The nose wheel of a 120 kg unmanned aircraft steers in a round housing that passes up through a 9 mm birch plywood floor, and a hard landing with side load tilts that housing with 150 N·m about the fore-and-aft axis. Design the piece on top of the floor that keeps the plywood from being crushed. Measured from the steering axis, the housing is 56 mm in diameter, and its flange under the floor takes four M5 screws from above at a radius of 36 mm, at 45° to the centreline. A battery stop stands 49 mm ahead, a frame 92 mm behind, and the floor ends 110 mm to each side, narrowing to 101 mm at the battery stop. Twelve are needed a year.

The moment pulls on two screws 51 mm from the other two: 150 / 0.051 = 2.9 kN, about 1.5 kN each. An M5 head, 8.5 mm across, would press the plywood with some 45 MPa, far more than birch bears across its grain. A plate must spread that.

The load tilts sideways, so the plate is long across the aircraft: 200 mm, nearly the floor's full width, and 96 mm fore and aft, which just clears the battery stop. I take 4 mm 6061-T6. It stays stiff between screw and edge, where a thin washer plate would dish.

The outline and all holes are flat work, so the laser cuts the piece in one go. The middle hole is 56.3 mm and leaves 0.15 mm round the housing; the screw holes are 5.5 mm. The corners have a radius of 10 mm.

The part in FreeCAD (millimetres):

```python
"""Steering doubler. Spreads the nose leg's moment over the floor."""

import math

import FreeCAD as App
import Part
from FreeCAD import Vector

HOUSING = (56, 90, 6)
HOUSING_BOLTS = 36
DOUBLER, STEER_HOLE = (96, 200, 4), HOUSING[0] + 0.3
CLEAR = {3: 3.4, 4: 4.5, 5: 5.5, 6: 6.6, 8: 9}


def circle_of(radius, count, start=0):
    return [(radius * math.cos(a), radius * math.sin(a)) for a in (math.radians(start + 360 * k / count) for k in range(count))]


def holes(d, spots):
    """Cutters for round holes through the doubler."""
    height = DOUBLER[2] + 2
    return [Part.makeCylinder(d / 2, height, Vector(x, y, -height / 2)) for x, y in spots]


length, width, thickness = DOUBLER
doubler = Part.makeBox(length, width, thickness, Vector(-length / 2, -width / 2, -thickness / 2))
corners = [e for e in doubler.Edges if e.BoundBox.ZLength > thickness / 2]
doubler = doubler.makeFillet(10, corners)
doubler = doubler.cut(holes(STEER_HOLE, [(0, 0)]) + holes(CLEAR[5], circle_of(HOUSING_BOLTS, 4, 45)))

result = doubler
Part.show(result)
```
